Needed: the cover that closes a small tilting camera pod from behind, on a toy drone made 200,000 times a year.
- Datum: middle of the tilt axis, which is x; the lens looks along −y.
- It meets the front half at y 0, on a barrel section 21.6 mm wide and 21 mm high.
- Screws: two, 1.4 x 4 mm, head 2.4 x 0.9 mm, at (x, z) = (7.6, 4.4) and (−7.6, −4.4), into pilots 3.6 mm deep.
- Left: the front half's solid trunnion, 4.4 mm in diameter, crosses the joint from x 9.65 outward.
- Right: the trunnion is shared by both halves, 4.4 mm outside, to x −12.8; a 1.2 mm cable leaves through it.
- Camera board, glued in the front half: back face at y −2.4.
- The bay, 11.2 mm to each side at its narrowest, widens upward. At the axis's height its back wall stands 11.9 mm behind the axis and its sides at x ±11.4, joined by corners of 4.2 mm radius. The pod turns half a circle in it.

The pod sweeps past a wall 11.9 mm away, so the back is a half barrel of 10.5 mm radius, which leaves 1.4 mm all through the turn. The gap is smallest at the bay's rounded corners, where the barrel's 1.5 mm edge radius leaves 0.5 mm. It is moulded in ABS with 1.2 mm walls.

The screws are only 4 mm long, so their heads must sit near the joint. Each lies at the bottom of a deep 2.7 mm counterbore on a 1.2 mm seat, which leaves 2.8 mm of thread in the front half. The heads then stay inside the barrel and cannot catch the bay.

A half-round relief, 0.1 mm larger than the solid trunnion, clears it on the left. On the right this half completes the hollow trunnion, with a 2.4 mm bore for the cable. A collar at the trunnion's root stops 0.3 mm short of the bay's side and keeps the barrel off it.

Two ribs stop 0.1 mm behind the camera board. They catch it if its glue lets go, without pressing on it in normal use.

The model, in CadQuery:

```python
"""Pod back."""

import math
import cadquery as cq

WALL = 1.0
DRAFT = 1.0
RIB_DRAFT = 0.6
SLOPE = math.tan(math.radians(DRAFT))
RECESS_X = 11.2
CLEAR_D = 1.6
COUNTERBORE_D = 2.7
SEAT_D = 4.7
SEAT_T = 1.2
POD_R, POD_X, POD_EDGE_R, POD_WALL = 10.5, 10.8, 1.5, 1.2
TRUNNION_D = 4.4
TRUNNION_BORE = 2.4
POD_SCREWS = ((7.6, 4.4), (-7.6, -4.4))  # x, z
CAMERA_BOARD_T = 0.8
CAMERA_Y = -3.2
GEAR_X = 12.8


def screw_pins(d, tip, root, draft=RIB_DRAFT):
    """Bosses or cored holes along y at the pod's screws, d across at the tip and wider by draft toward the root."""
    length = root - tip
    if not draft:
        return cq.Workplane("XZ", origin=(0, tip, 0)).pushPoints(POD_SCREWS).circle(d / 2).extrude(-length)
    root_r = d / 2 + length * math.tan(math.radians(draft))
    cone = cq.Solid.makeCone(d / 2, root_r, length, cq.Vector(0, 0, 0), cq.Vector(0, 0, -1))
    return cq.Workplane("XZ", origin=(0, tip, 0)).pushPoints(POD_SCREWS).eachpoint(lambda loc: cone.moved(loc), True)


def rod(d, x0, x1):
    """A cylinder along the x axis."""
    return cq.Workplane("YZ", origin=(x0, 0, 0)).circle(d / 2).extrude(x1 - x0)


def barrel(inset):
    """The whole pod as a solid; with an inset, the room in it."""
    x, r, edge = POD_X - inset, POD_R - inset, POD_EDGE_R - 0.9 * inset
    profile = (
        cq.Sketch()
        .polygon([(-x, 0), (x, 0), (x - 2 * r * SLOPE, -r), (2 * r * SLOPE - x, -r), (-x, 0)])
        .vertices("<Y")
        .fillet(edge)
    )
    return cq.Workplane("XY").placeSketch(profile).revolve(360, (0, 0, 0), (1, 0, 0))


def rib(z):
    """A camera rib that is widest at its root in the pod's wall."""
    tip, root = CAMERA_Y + CAMERA_BOARD_T + 0.1, 8.9
    g = (root - tip) * math.tan(math.radians(RIB_DRAFT))
    return (
        cq.Workplane("XZ", origin=(0, root, z))
        .rect(5 + 2 * g, WALL + 2 * g)
        .workplane(offset=root - tip)
        .rect(5, WALL)
        .loft(ruled=True)
    )


room = barrel(POD_WALL).cut(screw_pins(SEAT_D + 0.2, 0, 12))

# The hollow trunnion is where the camera's lead leaves.
pod = (
    barrel(0)
    .union(rod(TRUNNION_D, -GEAR_X, -POD_X + 0.6))
    .union(rod(TRUNNION_D + 2, -RECESS_X + 0.1, -POD_X + 0.6))
    .intersect(cq.Workplane("XY").box(40, 20, 40, centered=(True, False, True)))
    .cut(room)
    .union(rib(4))
    .union(rib(-4))
    .cut(rod(TRUNNION_BORE, -GEAR_X - 1, -8.9))
    .cut(rod(TRUNNION_D + 0.1, 9.4, GEAR_X))
    .cut(screw_pins(COUNTERBORE_D, SEAT_T, POD_R + 1))
    .cut(screw_pins(CLEAR_D, -1, 3, 0))
)

result = pod
```
